In the hub motor of a site robot the shaft stands still and the hub turns round it at up to 108 rpm. A lip seal in the hub keeps mud and water from the main bearing. This part is the surface that the seal runs on.

- Slides onto a shaft 16.97 mm in diameter and must be watertight on it. A 17 × 1.5 mm O-ring is available.
- The seal is a standard 25 × 35 × 5 mm.
- Measured from the bearing's inner ring, the seal lies between 1 and 6 mm, and a clamping collar's flat face stands at 7 mm. The part is clamped between ring and collar.
- It is pushed in through the seal from the collar's side, after the seal is fitted.
- Wet grit reaches the seal's outer lip.
- 120 a year.

A seal track must stay smooth in wet grit, so it is a separate stainless ring that can be replaced without touching the shaft. Length and diameter follow from the neighbours: 7 mm between ring and collar, and 25 mm for the seal.

The O-ring sits in a step in the bore, 2 mm wide and open to the collar's end, so the collar's face closes the groove and no internal recess has to be turned. The step leaves 1.165 mm of height for the 1.5 mm cord, a squeeze of 22%. The bore is 17.04 mm, an easy slide.

The end toward the bearing has a 0.8 mm chamfer, because it enters the seal's lips first. The ring is 440C, turned soft and then hardened to 55 to 58 HRC. A track in grit needs at least 55 HRC, some 560 HB, or it wears into a groove under the lip; 303 is easier to turn, but it has about 200 HB and can't be hardened by heat. 440C resists rust less well than 303, though well enough for mud and fresh water once it is hardened and ground. The track is plunge-ground after hardening, since turning marks form a fine thread that would pump water past the lip.

CAD program (CadQuery, mm):

```python
"""Seal sleeve, of stainless steel 440C hardened to 55 to 58 HRC. The bearing's inner ring is at z = -41, and the sleeve runs from there toward -z, to the collar's face at z = -48."""

import cadquery as cq

SEAL_W = 2
SEAL_DEEP = 1.15
SHAFT_D = 17
INNER_BEARING = -41
LIP_SEAL = (25, 35, 5)
NOSE_GAP = 1
COVER_LIP = 1
NOSE_END = INNER_BEARING - COVER_LIP - LIP_SEAL[2]
COLLAR_FLOOR = NOSE_END - NOSE_GAP

SLEEVE_R, SLEEVE_BORE, SLEEVE_GROOVE = LIP_SEAL[0] / 2, SHAFT_D / 2 + 0.02, SHAFT_D / 2 + SEAL_DEEP


def make_seal_sleeve():
    """The lip seal's ground track, clamped between collar and main bearing; an O-ring seals it to the shaft."""
    return (
        cq.Workplane("XY", origin=(0, 0, COLLAR_FLOOR))
        .circle(SLEEVE_R)
        .circle(SLEEVE_BORE)
        .extrude(INNER_BEARING - COLLAR_FLOOR)
        .faces("<Z").workplane().hole(2 * SLEEVE_GROOVE, SEAL_W)
        .faces("<Z").edges(cq.selectors.RadiusNthSelector(0)).chamfer(0.2)
        .faces("<Z").edges(cq.selectors.RadiusNthSelector(-1)).chamfer(0.3)
        .faces(">Z").edges(cq.selectors.RadiusNthSelector(-1)).chamfer(0.8)
        .faces(">Z").edges(cq.selectors.RadiusNthSelector(0)).chamfer(0.4)
    )


result = make_seal_sleeve()
```
